For a waitress-shaped robot: the outer half of the left arm's cover, from shoulder to fingertips. A steel core inside bears all loads.

The halves meet in one flat, upright plane. From the shoulder's centre in that plane:
- The core is a 20 mm square tube, centred on the plane. It runs down at 18 degrees forward to an elbow 85 mm ahead and 261 mm below, then level to 338 mm ahead.
- Two 14 mm posts rise from it through the hand's top, 258 and 326 mm ahead.
- The inner half's edge is 86 mm across at the shoulder, 68 at the elbow and about 34 at the hand. The two are bonded and painted as one.
- Post positions shift by a millimetre or two in assembly.
- It should look like a soft, slim arm, and guests may touch it.

600 a year.

The cover carries nothing but itself, so a thin formed shell is enough: ABS with a 3 mm wall, vacuum-formed over a simple tool, then trimmed, drilled in a jig and painted with its partner.

Splitting the arm in its own plane lets the whole half leave the tool in one pull, with 2.5 degrees of draft on its sides. The edge stops 0.075 mm short of the plane, which leaves room for adhesive.

The shell bulges 42 mm outward at the shoulder, 31 mm at the elbow and between 22 and 27 mm along the hand, so the tube's 10 mm half width stays well inside. The fingertip's edge is rounded to 4 mm for guests' hands.

Each post passes through a 22 mm hole, half of it in this piece. Round a 14 mm post that leaves 4 mm, so the posts can shift without touching the shell.

The model, in FreeCAD:

```python
"""Left arm outer. x runs forward from the shoulder's centre, z outward from the plane where the halves meet.
y = 0 is the floor. The functions build the half with y up; the last step mirrors it, so in the result y runs down and the shoulder's centre lies at y = -1201."""

import math
import FreeCAD as App
import Part
from FreeCAD import Vector

WALL = 3
BOND = 0.15  # glue line between shells
TRIM = BOND / 2  # each half ends so far short of the seam
DRAFT = 2.5
SHOULDER_Z = 1201
ARM_LEAN = 18  # the upper arm leans forward
BARREL_AHEAD, ARM_EDGE = 3, 4
UPPER_ARM = [(-43, 4, 5, 18, 4), (-41, 13, 15, 32, 4), (-34, 26, 28, 45, 4), (-21, 37, 38, 54, 4), (0, 43, 42, 58, 4), (22, 43, 41, 54, 3.6), (38, 42, 40, 44, 2.8), (56, 40, 39, 37, 2.3), (125, 34, 35, 33, 2.1), (195, 31, 32, 31, 2.1)]
FOREARM = [
    (77, 979, 18, 31, 31, 31, 2.1), (82, 961, 35, 34, 31, 31, 2.1), (97, 946, 54, 34, 31, 31, 2.1), (116, 941, 72, 30, 31, 31, 2.1), (140, 941, 90, 27, 30, 30, 2.1),
    (205, 940, 90, 21, 25, 28, 2.3), (255, 940, 90, 18, 22, 37, 2.5), (320, 941, 90, 17, 27, 45, 2.5), (356, 942, 90, 16, 24, 39, 2.5), (376, 944, 90, 12, 16, 25, 2.2), (386, 945, 90, 6, 7, 12, 2),
]
POSTS = (258, 326)
POST_HOLE = 22
TRAY_T = 3.85
TRAY_DEPTH = 18
UPPER_TRAY = (304, 420, 985)
UP, DOWN = Vector(0, 0, 1), Vector(0, 0, -1)


def sin(degrees):
    return math.sin(math.radians(degrees))


def cos(degrees):
    return math.cos(math.radians(degrees))


def tan(degrees):
    return math.tan(math.radians(degrees))


UPPER_FLOOR = UPPER_TRAY[2] - TRAY_DEPTH
BRACKET_TOP = UPPER_FLOOR - TRAY_T


def running(steps):
    """The distance covered before each step and after the last."""
    run = [0]
    for step in steps:
        run.append(run[-1] + step)
    return run


def passed(run, s):
    """How many of the distances in run lie at or before s."""
    return sum(1 for r in run if r <= s)


def eased(rows, count):
    """Rows at even steps, on curves that pass through the given ones and never overshoot them."""
    steps = [math.hypot(b[0] - a[0], max(abs(v - u) for u, v in zip(a[1:4], b[1:4]))) for a, b in zip(rows, rows[1:])]
    rates = [[(v - u) / h for u, v in zip(a, b)] for a, b, h in zip(rows, rows[1:], steps)]
    slopes = [rates[0], *([2 * p * q / (p + q) if p * q > 0 else 0 for p, q in zip(a, b)] for a, b in zip(rates, rates[1:])), rates[-1]]
    run, out = running(steps), []
    for i in range(count):
        s = run[-1] * i / (count - 1)
        k = min(passed(run, s), len(steps)) - 1
        t, h = (s - run[k]) / steps[k], steps[k]
        out.append([(1 + 2 * t) * (1 - t) ** 2 * a + t * (1 - t) ** 2 * h * p + t * t * (3 - 2 * t) * b + t * t * (t - 1) * h * q for a, b, p, q in zip(rows[k], rows[k + 1], slopes[k], slopes[k + 1])])
    return out


def arch(a, b, rise, flank=2, count=10):
    """Points of half a section from a over its crown to b, with draft. 2 is an ellipse, more is fuller."""
    half, high = (a - b).Length / 2, rise.Length
    lean = min(tan(DRAFT) * high, 0.35 * half)
    fine = []
    for k in range(181):
        r = sin(k / 2) ** (2 / flank)
        fine.append(((half - lean * r) * cos(k / 2), high * r))
    fine.append((-0.001, high))
    run, quarter = running(math.dist(p, q) for p, q in zip(fine, fine[1:])), []
    for k in range(count):
        s = run[-1] * k / count
        i = passed(run, s) - 1
        quarter.append([u + (v - u) * (s - run[i]) / (run[i + 1] - run[i]) for u, v in zip(fine[i], fine[i + 1])])
    return [(a + b) * 0.5 + (a - b) * (y / half / 2) + rise * (h / high) for y, h in [*quarter, (0, high), *((-y, h) for y, h in quarter[::-1])]]


def lofted(arches, inset, past):
    """The solid under a row of arches, inset from them all round; it reaches past the seam by past."""
    wires, last = [], len(arches) - 1
    for i, row in enumerate(arches):
        before, after, points = arches[max(i - 1, 0)], arches[min(i + 1, last)], []
        for j, p in enumerate(row):
            if 0 < j < len(row) - 1:
                across = row[j + 1] - row[j - 1]
            else:
                across = DOWN if j else UP
            points.append(p - (after[j] - before[j]).cross(across).normalize() * inset)
        rise = row[len(row) // 2] - (row[0] + row[-1]) * 0.5
        if i in (0, last):  # both ends are flat
            square = rise.cross(row[0] - row[-1]).normalize()
            end = row[0] + square * (-inset if i else inset)
            points = [p - (b - a) * ((p - end).dot(square) / (b - a).dot(square)) for p, a, b in zip(points, before, after)]
        below = rise * (-past / rise.z)
        curve = Part.BSplineCurve()
        curve.interpolate(Points=[points[0] + below, *points[1:-1], points[-1] + below], Parameters=[float(j) for j in range(len(points))])
        wires.append(Part.Wire([curve.toShape()]))
    skin = Part.makeLoft(wires, False, False, False, 8).Faces[0]
    *rims, start, end = sorted(skin.Edges, key=lambda e: e.CenterOfMass.z)
    chords = [Part.makeLine(e.Vertexes[0].Point, e.Vertexes[-1].Point) for e in (start, end)]
    outlines = ([rims[0], chords[0], rims[1], chords[1]], [start, chords[0]], [end, chords[1]])
    shell = Part.Shell([skin, *(Part.Face(Part.Wire(edges)) for edges in outlines)])
    shell.sewShape()
    if shell.Volume < 0:  # the faces must point outward
        shell.reverse()
        shell = Part.Shell(shell.Faces)
    return Part.Solid(shell)


def arm_body(depth, past=0):
    """The outer half of an arm: x forward, y up."""
    upper = [(BARREL_AHEAD + s * sin(ARM_LEAN), SHOULDER_Z - s * cos(ARM_LEAN), ARM_LEAN, *rest) for s, *rest in UPPER_ARM]
    rows = [(u - half * cos(slant), z - half * sin(slant), u + half * cos(slant), z + half * sin(slant), *rest) for u, z, slant, half, *rest in upper + FOREARM]
    arches, count = [], 80
    for k, (u0, z0, u1, z1, out, _, full) in enumerate(eased(rows, count)):
        a, b = Vector(u0, z0, 0), Vector(u1, z1, 0)
        rise = UP + (b - a).cross(UP).normalize() * (tan(DRAFT) * (1 - 2 * k / count))  # gives both ends their draft
        arches.append(arch(a, b, rise * out, min(full, 2.5), count=8))
    return lofted(arches, depth, past)


def bore(places, d, depth=20):
    """Drills for holes that go through a wall at these places."""
    return [Part.makeCylinder(d / 2, depth, Vector(0, 0, -depth / 2)).transformed(place.toMatrix()) for place in places]


def palm_holes():
    turn = App.Rotation(Vector(1, 0, 0), -90) * App.Rotation(Vector(0, 0, 1), 90)
    return [App.Placement(Vector(u, BRACKET_TOP - 8, 0), turn) for u in POSTS]


def arm_shape(depth, past=0):
    """Rounded at the fingertip."""
    body = arm_body(depth, past)
    tip = max(body.Faces, key=lambda f: f.CenterOfMass.x)
    edge = max(tip.Edges, key=lambda e: e.CenterOfMass.z)
    return body.makeFillet(ARM_EDGE - depth, [edge])


def arm_half():
    arm = arm_shape(0, -TRIM).cut(arm_shape(WALL, 1))
    for drill in bore(palm_holes(), POST_HOLE):
        arm = arm.cut(drill)
    return arm


result = arm_half().mirror(Vector(0, 0, 0), Vector(0, 1, 0))
Part.show(result)
```
